How does a hand open an inset glass door with no room for a knob on its frame? Design the grip for the free edge.

The frame's upright is 21 mm wide and 22 deep, with 1.2 mm rounded outer corners. Only 4 mm separates its outer edge from the cabinet's side. In its rear face are pilots for two 3.5 mm tapping screws, 64 mm above and below the door's middle and 10.5 mm from the outer edge. A 12 mm rubber buffer, at mid-height and 8 mm from the outer edge, meets the closed door 1.5 mm behind the upright's rear face, and your part must take that contact.

Allow for a 50 N pull from wet fingers. It may stand out 40 mm in front. The finish is black, for bathroom use, and we need 6,000 a year.

The grip wraps round the upright's edge, so no screw shows in front. A foot lies behind the upright, a web passes its edge and a fin with a finger lip stands in front. All of it is 1.5 mm thick, which leaves 2.5 mm of the side gap and puts the foot's rear face where the buffer needs it.

When the lip is pulled, the foot presses on the back of the upright. The two screws, through 4 mm holes, mainly keep it in place.

The lip is 15 mm wide and stands 18 mm out, with about 16 mm behind it for a fingertip. The length is 200 mm. With 50 N at the lip's tip, the web sees about 790 N·mm over 75 mm³, or 11 MPa.

This constant, open section suits extruded 6063 aluminium, sawn, drilled, tumbled to take off sharp edges and anodised black.

The part in FreeCAD (millimetres):

```python
"""Pull."""

import FreeCAD as App
import Part
from FreeCAD import Vector

FRAME = 21
DOOR_T = 22
CORNER_R = 0.4
PULL_L, PULL_W = 200, 15
PULL_OUT, PULL_T, PULL_FOOT, PULL_PLAY, PULL_SCREWS = 18, 1.5, 16, 0.5, 128
CLEAR_35 = 4


def pull_section():
    """A foot behind the stile, a web round its edge, and a fin with a finger lip in front."""
    t, step, lip = PULL_T, -PULL_PLAY, PULL_T - PULL_OUT
    points = [
        (0, -PULL_OUT), (PULL_W, -PULL_OUT), (PULL_W, lip), (t, lip), (t, step), (0, step), (0, DOOR_T), (PULL_FOOT, DOOR_T),
        (PULL_FOOT, DOOR_T + t), (-t, DOOR_T + t), (-t, step - t), (0, step - t),
    ]
    return Part.Face(Part.makePolygon([Vector(x, y, -PULL_L / 2) for x, y in points + points[:1]]))


pull = pull_section().extrude(Vector(0, 0, PULL_L))
pull = pull.makeFillet(CORNER_R, [e for e in pull.Edges if e.BoundBox.ZLength > PULL_L / 2])
holes = [
    Part.makeCylinder(CLEAR_35 / 2, PULL_T, Vector(FRAME / 2, DOOR_T, z), Vector(0, 1, 0))
    for z in (-PULL_SCREWS / 2, PULL_SCREWS / 2)
]
pull = pull.cut(holes)

result = pull
Part.show(result)
```
